An air-table robot steers its cushion with a flexible underside, which this part provides. Its outer edge is bonded under a flat ring, 140 mm outside and 123 mm inside. Its middle is bonded under a dish with a flat 56 mm across. With the ring's underside as datum, the dish's flat rests 6.4 mm up at its centre, tilted by 5.5 degrees. In use it moves level between about 2.2 and 10.9 mm, and tilts by up to 10 degrees. Three drives lift the dish, each rated at 0.4 N, and they also carry its weight. The air below presses with about 40 Pa. It must be airtight, and both bonds should cure without tension. Twelve are made a year.

The drives have little force, so the sheet must be soft and thin. I choose silicone of Shore A 10, with a modulus of about 0.3 MPa, and 0.5 mm thick. Lifting the dish level to the top stretches the sides by 3.4% at most. Over the cone's mean circumference of 281 mm, that pulls with about 0.3 × 0.034 × 0.5 × 281 × 0.31 = 0.44 N in all, or 0.15 N per drive.

A flat sheet would have to be held stretched during bonding. This one is pressed in a two-plate mould in its resting shape: a flat flange for the ring, a cone, and a flat crown tilted by 5.5 degrees for the dish. The cone opens downward, so the plates part straight. The flange is as wide as the ring, which gives the bond its full 8.5 mm. Below rest the cone goes slack, and the air keeps it full.

The part in FreeCAD (millimetres):

```python
"""Membrane. A flat flange for the rim, a cone, and a flat crown for the dish. Above its rest it stretches by up to 4.5%; below, the air cushion keeps it full.
z = 0 is the flange's lower face, so the ring's underside lies at z = SKIN. DISH_Z is the height of the dish's lip, DISH_DEPTH above its flat."""

import math
import FreeCAD as App
import Part
from FreeCAD import Vector

ARMS = {"A": 240, "B": 0, "C": 120}  # direction of each arm
SKIN = 0.5  # silicone of Shore A 10, about 0.3 MPa
RIM_R = 70
RIM_W = 8.5
BEAD_R = 33.6
DISH_FLAT = 28
DISH_DEPTH = 2.6
DISH_Z, DISH_TILT = 9.5, 5.5  # as it stands: raised, and low toward arm A


def pos(x, y, z):
    return App.Placement(Vector(x, y, z), App.Rotation())


def arm(name):
    return App.Placement(Vector(0, 0, 0), App.Rotation(Vector(0, 0, 1), ARMS[name]))


TILT = App.Placement(
    Vector(-BEAD_R / 2 * (1 - math.cos(math.radians(DISH_TILT))), 0, DISH_Z),
    App.Rotation(Vector(0, 1, 0), DISH_TILT),
)
DISH = arm("A") * TILT * arm("A").inverse()


def membrane_side(lift):
    """All that lies under the membrane's lower (0) or upper (SKIN) face, inside the rim."""
    rim = Part.Wire([Part.makeCircle(RIM_R - RIM_W, Vector(0, 0, lift))])
    crown = Part.Wire([Part.makeCircle(DISH_FLAT)])
    crown.Placement = pos(0, 0, lift - SKIN) * DISH * pos(0, 0, -DISH_DEPTH)
    return Part.makeLoft([rim, crown], True)


# No machine stretches a flat sheet into the cone, so it is moulded as the resting dish holds it
membrane = Part.makeCylinder(RIM_R, SKIN)
membrane = membrane.fuse(membrane_side(SKIN)).removeSplitter()
membrane = membrane.cut(membrane_side(0)).removeSplitter()

result = membrane
Part.show(result)
```
